- Carries the spindle of a water-driven cutter.
- Datum: rear face z = 0, on the axis.
- Rear cover: 68 mm across, 35.92 mm register 16 mm deep; M5 screws, eight at radius 29.5 mm (from 22.5°, every 45°) and two at 23.5 mm (90°, 270°); 4 mm dowel at (−29.5, 0), 6 mm proud.
- Inside, from the rear: a leaking face seal at z = 25; lip seal 40 × 7 from z = 37; two 52 × 15 bearings from z = 47 with 26 mm between; circlip 52 × 2; lip seal 52 × 7 from z = 106.5.
- Outside: six 8 mm plates, 71 mm long at the foot, every 60° from 0°, centred at z = 52, feet at radius 32.5 mm, welded.
- Forward thrust 1.7 kN.
- Leakage must drain before the first lip seal.
- 40 a year, sewer water.

All seats share one axis and grow toward the front: 36, 40, then 52 mm. So lip seal, spindle and bearings all go in from one end, and one chucking can bore them in line. The part is turned from 304 bar, which welds well. The plates are welded on before the final boring, because their heat would pull finished bearing seats out of round.

The step at z = 47 stops the bearings at the rear. A 55 mm groove at z = 103 holds the circlip, which takes the 1.7 kN. At 68 mm outside, 6.5 mm of wall remains over that groove and under the plates' slots.

The slots are 1.5 mm deep, 8.5 mm wide and 80 mm long. Their rounded ends leave a straight part just longer than the 71 mm feet.

Three slots of 13 × 6 mm open the chamber at z = 29, between the face seal and the first lip seal, so that leakage drains before it reaches the lip. The overall length is 114 mm.

The part in CadQuery (millimetres):

```python
"""Motor housing."""

import math
import cadquery as cq

LEAD = 0.5
TAP_DRILL = {5: 4.2, 6: 5.0, 8: 6.8}
PITCH = {4: 0.7, 5: 0.8, 6: 1.0, 8: 1.25}
MOTOR_D = 68
HOUSING_X = 390
FRONT_X = 504
FRONT_SEAM_X = 491
SEAM_W = 2
SEAM_DEPTH = 0.8
TIE_R = 29.5
TIE_THREAD = 13
TIE_ANGLES = [45 * (k + 0.5) for k in range(8)]
SHUT_R = 23.5
SHUT_ANGLES = (90, 270)
DOWEL_SLIP = 4.2
DOWEL_HOLE = 7.5
CAVITY_D = 36
WATER_SEAL = (28, 40, 7)
BEARING = (25, 52, 15)
WATER_SEAL_X = 427
BEARING_X = 437
BEARING_GAP = 26
BEARING_END = BEARING_X + 2 * BEARING[2] + BEARING_GAP
CIRCLIP_GROOVE = 55
CIRCLIP_SLOT = 2.15
FIN_ANGLES = (0, 120, 240)
RIB_TURN, VENT_TURN = 180, 90  # from a fin
VENT_X, VENT = 419, (13, 6)  # what the face seal weeps leaves here
SEAT_X = 442
SEAT_L = 80
SEAT_W = 8.5
SEAT_R = 32.5


def polar(r, angle):
    return r * math.cos(math.radians(angle)), r * math.sin(math.radians(angle))


def turned(points):
    """A piece revolved about the z axis from its (radius, z) points."""
    return cq.Workplane("XZ").polyline(points).close().revolve(360, (0, 0, 0), (0, 1, 0))


def drilled(d, depth, thread=None, tip=140):
    """A blind hole up from z = 0; thread: its major diameter and length; tip: the angle of the drill's point."""
    mouth = [(thread[0] / 2, 0), (thread[0] / 2, thread[1]), (d / 2, thread[1])] if thread else [(d / 2, 0)]
    return turned([(0, 0), *mouth, (d / 2, depth), (0, depth + d / 2 * math.tan(math.radians(90 - tip / 2)))])


def tapped(size, length):
    return drilled(TAP_DRILL[size], length + 3 * PITCH[size], (size, length))


def radial(r, angle, z):
    """A plane on a piece's rim, facing outward, with its x along the piece's axis."""
    return cq.Plane(origin=(*polar(r, angle), z), xDir=(0, 0, 1), normal=(*polar(1, angle), 0))


TIE_HOLES = [polar(TIE_R, a) for a in TIE_ANGLES]
SHUT_HOLES = [polar(SHUT_R, a) for a in SHUT_ANGLES]
FRONT_DOWEL = (-TIE_R, 0)


def seam(z):
    """A groove in the motor's rim."""
    return (
        cq.Workplane("XY", origin=(0, 0, z - SEAM_W / 2))
        .circle(MOTOR_D / 2)
        .circle(MOTOR_D / 2 - SEAM_DEPTH)
        .extrude(SEAM_W)
    )


HOUSING_L = FRONT_X - HOUSING_X
HOUSING_OUTSIDE = [(MOTOR_D / 2 - LEAD, 0), (MOTOR_D / 2, LEAD), (MOTOR_D / 2, HOUSING_L - 1), (MOTOR_D / 2 - 1, HOUSING_L)]
SEAL_STEP, BEARING_STEP, CIRCLIP_AT = WATER_SEAL_X - HOUSING_X, BEARING_X - HOUSING_X, BEARING_END - HOUSING_X

cavity, seal, seat, groove = CAVITY_D / 2, WATER_SEAL[1] / 2, BEARING[1] / 2, CIRCLIP_GROOVE / 2
housing = turned([
    (cavity, LEAD), (cavity + LEAD, 0), *HOUSING_OUTSIDE, (seat + 1, HOUSING_L), (seat, HOUSING_L - 1), (seat, CIRCLIP_AT + CIRCLIP_SLOT),
    (groove, CIRCLIP_AT + CIRCLIP_SLOT), (groove, CIRCLIP_AT), (seat, CIRCLIP_AT), (seat, BEARING_STEP), (seal + LEAD, BEARING_STEP),
    (seal, BEARING_STEP - LEAD), (seal, SEAL_STEP), (cavity, SEAL_STEP),
])
housing = housing.cut(seam(FRONT_SEAM_X - HOUSING_X))

for a in FIN_ANGLES:
    for turn in (0, RIB_TURN):
        plane = radial(SEAT_R, a + turn, SEAT_X - HOUSING_X)
        housing = housing.cut(cq.Workplane(plane).slot2D(SEAT_L, SEAT_W).extrude(MOTOR_D / 2))
for a in FIN_ANGLES:
    plane = radial(0, a + VENT_TURN, VENT_X - HOUSING_X)
    housing = housing.cut(cq.Workplane(plane).slot2D(*VENT).extrude(MOTOR_D))

for x, y in TIE_HOLES + SHUT_HOLES:
    housing = housing.cut(tapped(5, TIE_THREAD).translate((x, y, 0)))
housing = housing.cut(drilled(DOWEL_SLIP, DOWEL_HOLE).translate((*FRONT_DOWEL, 0)))

result = housing
```
